Each end of a pump's motor drives one piston. This part joins the cylinder to the motor and surrounds the crank. Measure from the motor's face and shaft axis.

- **Motor:** spigot 60 x 2.5; four M5 threads on a 75 mm circle, at 45°. Behind the face it is 90 across for 22 mm, then 112.
- **Cylinder:** upright, 20 in front. Its sleeve, 72.9 outside, starts 54 up. A 76 mm square head clamps it with M5 screws on a 58 mm square, ending 50 up, at 2.5 N·m.
- **Rod:** one piece with its 62 mm crown, stem up to 20 wide. It enters from the front, after this part is fitted.
- **Crank screw:** 33 in front, tightened from below.
- **Fan:** 82 across, 38 to 50 in front; cools the motor.

Vacuum loads cylinder against shaft with 0.093 MPa x 3,421 mm² = 318 N. Stay within 49.9 below the axis, where a screw head stands. 3,000 a year.

At 3,000 a year a die pays, so this is an aluminium die casting with 3 mm walls and 1° draft. Motor face, register and cylinder deck are machined, because they set the piston's line.

The deck lies 56 mm above the shaft, with a seat 2 mm deep for the sleeve. Round the seat it is at least 7 mm thick, which holds the head screws' 6 mm of thread.

Half the head is 38 mm, but the cylinder stands only 20 in front of the motor. A ledge therefore carries the deck 18 mm back over the motor's narrow end, with 3.5 mm of room.

The rod's crown can't pass down through the deck. A slot, 30 mm wide and open at the front, lets the stem slide in with the crown above.

A slot in the underside admits the crank screw's key. The walls leave about 4.7 mm round the fan, and two windows in the back let its air through to the motor.

CAD program (FreeCAD, mm):

```python
"""Crankcase, from the motor's face on the shaft axis; y points up and z to the front."""

import math

import FreeCAD as App
import Part
from FreeCAD import Vector

WALL = 3
SPIGOT_D, FLANGE_D, FLANGE_PCD = 60, 90, 75  # IEC B14 face FT75
CYLINDER_OUT = 20
CRANKCASE_W, CRANKCASE_L, CRANKCASE_BACK, DECK, DECK_T, ROD_SLOT, CAST_DRAFT = 98, 58, 5, 56, 7.5, 30, 1
AIR_WINDOW = [(20, 46.5, 1.5), (43.5, 23, 1.5), (43.5, 46.5, 3)]  # in the crankcase's back: the fan's air goes on over the motor
AIR_SLOT = (16, CYLINDER_OUT, 2 * DECK)  # in its underside, for air and the set screw's key
SLEEVE_D = 73
SLEEVE_SEAT = 2
HEAD_W = 76
HEAD_BOLTS = 58
ALONG_Y = Vector(0, 1, 0)


def outline(points, z=0, inset=0):
    """A convex polygon at height z, drawn in by inset; a third number rounds that corner."""
    corners = []
    for i, (x, y, *r) in enumerate(points):
        corner = Vector(x, y, z)
        before, after = points[i - 1], points[(i + 1) % len(points)]
        u = (Vector(before[0], before[1], z) - corner).normalize()
        v = (Vector(after[0], after[1], z) - corner).normalize()
        inward = (u + v).normalize()
        half = u.getAngle(v) / 2
        corner = corner + inward * (inset / math.sin(half))
        if r:
            radius = r[0] - inset
            tangent = radius / math.tan(half)
            middle = corner + inward * (radius / math.sin(half) - radius)
            corners.append((corner + u * tangent, middle, corner + v * tangent))
        else:
            corners.append((corner, None, corner))

    edges = []
    for i, (start, middle, end) in enumerate(corners):
        if middle:
            edges.append(Part.Arc(start, middle, end).toShape())
        edges.append(Part.LineSegment(end, corners[(i + 1) % len(corners)][0]).toShape())
    return Part.Wire(edges)


def prism(points, z0, z1, taper):
    """An outline at z0, drawn to z1."""
    inset = abs(z1 - z0) * math.tan(math.radians(taper))
    return Part.makeLoft([outline(points, z0), outline(points, z1, inset)], True, True)


def oblong(w, h, r, y=0):
    return [(i * w / 2, y + j * h / 2, r) for i, j in ((-1, -1), (1, -1), (1, 1), (-1, 1))]


def barrel(inset, top, z):
    r = CRANKCASE_W / 2 - inset
    return prism([(-r, -r, r - 4), (r, -r, r - 4), (r, top, 12 - 3 * inset), (-r, top, 12 - 3 * inset)], CRANKCASE_L, z, CAST_DRAFT)


def crankcase_slot(width, start, y):
    """A slot open at the crankcase's front, from the axis to -y."""
    points = [(-width / 2, start, 6), (width / 2, start, 6), (width / 2 + 2, CRANKCASE_L), (-width / 2 - 2, CRANKCASE_L)]
    slot = Part.Face(outline(points)).extrude(Vector(0, 0, y))
    return slot.rotated(Vector(0, 0, 0), Vector(1, 0, 0), 90)


body = barrel(0, DECK + 2, 1).multiFuse([
    Part.makeCone((FLANGE_D - 1) / 2, FLANGE_D / 2, 1),
    prism(oblong(HEAD_W, 2 * DECK_T, 1, y=DECK), 1, CYLINDER_OUT - HEAD_W / 2, CAST_DRAFT),
])
above_deck = Part.makeBox(2 * CRANKCASE_W, CRANKCASE_W, 2 * CRANKCASE_W, Vector(-CRANKCASE_W, DECK, -CRANKCASE_W))
body = body.cut(above_deck).removeSplitter()

body = body.cut(barrel(WALL, DECK - DECK_T, CRANKCASE_BACK))
body = body.cut(crankcase_slot(ROD_SLOT, CRANKCASE_BACK + 3, -2 * DECK))
body = body.cut(crankcase_slot(*AIR_SLOT))
for s in (-1, 1):
    body = body.cut(prism([(s * x, y, r) for x, y, r in AIR_WINDOW], CRANKCASE_BACK, 0.5, 3))

body = body.cut(Part.makeCylinder(SPIGOT_D / 2, CRANKCASE_BACK))
for angle in (45, 135, 225, 315):
    a = math.radians(angle)
    position = Vector(math.cos(a), math.sin(a), 0) * (FLANGE_PCD / 2)
    body = body.cut(Part.makeCylinder(5.5 / 2, CRANKCASE_BACK, position))

body = body.cut(Part.makeCylinder(SLEEVE_D / 2, SLEEVE_SEAT, Vector(0, DECK - SLEEVE_SEAT, CYLINDER_OUT), ALONG_Y))
for x in (-HEAD_BOLTS / 2, HEAD_BOLTS / 2):
    for z in (-HEAD_BOLTS / 2, HEAD_BOLTS / 2):
        position = Vector(x, DECK - DECK_T - 3, CYLINDER_OUT + z)
        body = body.cut(Part.makeCylinder(5 / 2, DECK_T + 3, position, ALONG_Y))

result = body.removeSplitter()
Part.show(result)
```
